- Purpose: shows a fitter by eye that a robot's waist is close to zero. A gauge pin then sets it exactly.
- It lies on a block 22 mm deep and 56 mm wide, centred 313 mm from the waist axis. The block's top is 340 mm above the foot's underside and has two M4 threads 38 mm apart across the radius.
- Opposite: a lug on the turntable, its end at R298 and its top at 342 mm. A notch 6 mm wide runs radially into that top from the end.
- A boss on the turntable passes overhead at 348 mm.
- It must stay readable after years of dust and wiping, and be right to about 0.1°.
- 120 a year.

Two equal notches facing each other are easy to line up by eye, so the plate repeats the lug's: 6 mm wide, open toward the waist axis and 10 mm long, with a round end. At R302 an error of 0.5 mm is 0.1°, which the eye can see on edges 4 mm apart.

The plate is 2 mm thick. That brings its top to 342 mm, level with the lug, so there is no step to sight across, and low screw heads still pass under the boss.

I leave it as bare stainless steel: paint would round the notch's edges and wear off with wiping. It is laser-cut to the block's 22 × 56 mm with 2 mm corners, and tumbled so that its edges don't cut a hand. Two 4.5 mm holes give the M4 screws a little play, to set the notch true to the gauge pin.

The model, in build123d:

```python
"""Index plate. On the zero block. Its notch is for the eye; the gauge pin masters the waist.
The origin is the middle of the plate's underside, on the block's top; -x points to the waist axis and +z up."""

from build123d import *

SUBTRACT = Mode.SUBTRACT
CLEARANCE = {3: 3.4, 4: 4.5, 5: 5.5, 6: 6.6, 8: 9, 10: 11, 12: 13.5, 16: 17.5}  # ISO 273 medium
ZERO_NOTCH = 6
ZERO_BLOCK = (22, 56, 72)
INDEX_T, INDEX_NOTCH, INDEX_SCREWS = 2, 10, ((0, -19), (0, 19))

thick, wide, _ = ZERO_BLOCK
with BuildPart() as plate:
    with BuildSketch():
        RectangleRounded(thick, wide, 2)
        with Locations((-thick / 2, 0)):
            SlotOverall(2 * INDEX_NOTCH, ZERO_NOTCH, mode=SUBTRACT)
        with Locations(*INDEX_SCREWS):
            Circle(CLEARANCE[4] / 2, mode=SUBTRACT)
    extrude(amount=INDEX_T)

result = plate.part
```
